Design the shaft with which a householder frees the gate in a power cut. Half a turn must draw a clutch back by 3 to 5 mm, and the clutch must then stay back by itself.

Depths are below the clutch's axis. The clutch disc is 52 mm across and 3 mm thick. On its front face stands a boss 42.5 mm across, which your shaft must clear. Your shaft stands square to its axis, 0.3 mm in front of the disc's front face, and pulls on that face at the rim. It turns in a 12 mm bore in the housing, from 42 to 64 mm deep. Below that is a 16 mm well for the key, whose rim is at 75 mm. An M5 screw from inside the housing, 50.5 mm deep, ends 4.7 mm from your shaft's axis and can keep it in.

The clutch resists with up to 450 N after a stall and with 9 N once it is back. Use a standard key that a screwdriver cannot replace. Rain reaches the well; grease must stay in. 16,000 a year.

I turn it from 42CrMo4 and harden the pin, which rubs on the clutch. The pin is 5 mm thick, set 2.5 mm off the axis, and reaches up to 22 mm below the clutch's axis, so it overlaps the disc's rim by 4 mm. At rest it clears the face by 0.3 mm. Half a turn moves the disc back 4.2 mm. At 450 N the pin, less its flat, bends with 450 × 2.5 mm / 10.7 mm³ = 105 MPa.

A flat on the pin, 4.5 mm from the axis, does the holding. To turn back, its corner must first push the clutch a little further against the spring.

The journal is 11.92 mm. One groove takes an O-ring of 1.5 mm cord near the well. Another, 9 mm across and 5.4 mm wide, takes the M5 screw's tip, which keeps the shaft in and lets it turn. The head is a triangle for the standard 8 mm socket key, 7.5 mm long, and ends 3.5 mm inside the well.

The model, in FreeCAD:

```python
"""Eccentric. Runs in the case's own bore. Released, the clutch lies on the flat of its pin, which keeps it there.

Its head takes a triangular socket key 8, DIN 22417, whose 120 mm T-handle frees a stalled gate (1 to 2 N m) with under 20 N at each end."""

import FreeCAD as App
import Part
from FreeCAD import Vector

LEAD_IN = 0.5
CORD_GROOVE = (2, 1.15)
LOCK_D = 12
LOCK_SEAT_Z = -64
LOCK_TOP_Z = -42
LOCK_SCREW_Z = -50.5
CLUTCH_D = 52
ECCENTRIC_D, ECCENTRIC_PIN_D, THROW, DETENT_R, ECCENTRIC_PIN_L = 10, 5, 2.5, 4.5, 4.5
ECCENTRIC_PLAY, LOCK_GROOVE, LOCK_RING_Z = 0.08, (9, 5.4), -60
ECCENTRIC_HEAD_L, ECCENTRIC_FLAT, ECCENTRIC_PIN_Z = 7.5, 3, -CLUTCH_D / 2 - 0.5  # a triangle of 8 for the key


def half_section(*points):
    """The half section of a round piece from its (radius, z) corners."""
    corners = [Vector(r, 0, z) for r, z in points]
    return Part.Face(Part.makePolygon(corners + corners[:1]))


def ring_section(bore, outside, z0, z1):
    return half_section((bore / 2, z0), (outside / 2, z0), (outside / 2, z1), (bore / 2, z1))


def eccentric_outline():
    """(radius, z) from the key's end to the pin's tip; z = 0 on the clutch's axis, and depths are negative."""
    neck, journal, end = ECCENTRIC_D / 2, (LOCK_D - ECCENTRIC_PLAY) / 2, LOCK_SEAT_Z - ECCENTRIC_HEAD_L
    return [(neck - LEAD_IN, end), (neck, end + LEAD_IN), (neck, LOCK_SEAT_Z + 1), (journal, LOCK_SEAT_Z + 1), (journal, LOCK_TOP_Z), (neck, LOCK_TOP_Z + 1), (neck, ECCENTRIC_PIN_Z + ECCENTRIC_PIN_L)]


LOCK_RING_D = LOCK_D - 2 * CORD_GROOVE[1]
ECCENTRIC_GROOVES = [(LOCK_RING_D, LOCK_RING_Z, CORD_GROOVE[0]), (LOCK_GROOVE[0], LOCK_SCREW_Z, LOCK_GROOVE[1])]

origin, axis = Vector(0, 0, 0), Vector(0, 0, 1)

outline = eccentric_outline()
section = half_section((0, outline[0][1]), *outline[:-1], (ECCENTRIC_D / 2, ECCENTRIC_PIN_Z), (0, ECCENTRIC_PIN_Z))
eccentric = section.revolve(origin, axis, 360)
for d, z, width in ECCENTRIC_GROOVES:
    groove = ring_section(d, LOCK_D + 1, z - width / 2, z + width / 2).revolve(origin, axis, 360)
    eccentric = eccentric.cut(groove)

pin = Part.makeCylinder(ECCENTRIC_PIN_D / 2, ECCENTRIC_PIN_L, Vector(THROW, 0, ECCENTRIC_PIN_Z))
pin = pin.cut(Part.makeBox(THROW, ECCENTRIC_D, ECCENTRIC_PIN_L, Vector(DETENT_R, -ECCENTRIC_D / 2, ECCENTRIC_PIN_Z)))
eccentric = eccentric.fuse(pin).removeSplitter()

flat = Part.makeBox(ECCENTRIC_FLAT, ECCENTRIC_D, ECCENTRIC_HEAD_L, Vector(ECCENTRIC_FLAT, -ECCENTRIC_D / 2, LOCK_SEAT_Z - ECCENTRIC_HEAD_L))
for angle in (0, 120, 240):
    eccentric = eccentric.cut(flat.rotated(origin, axis, angle))

result = eccentric.removeSplitter()
Part.show(result)
```
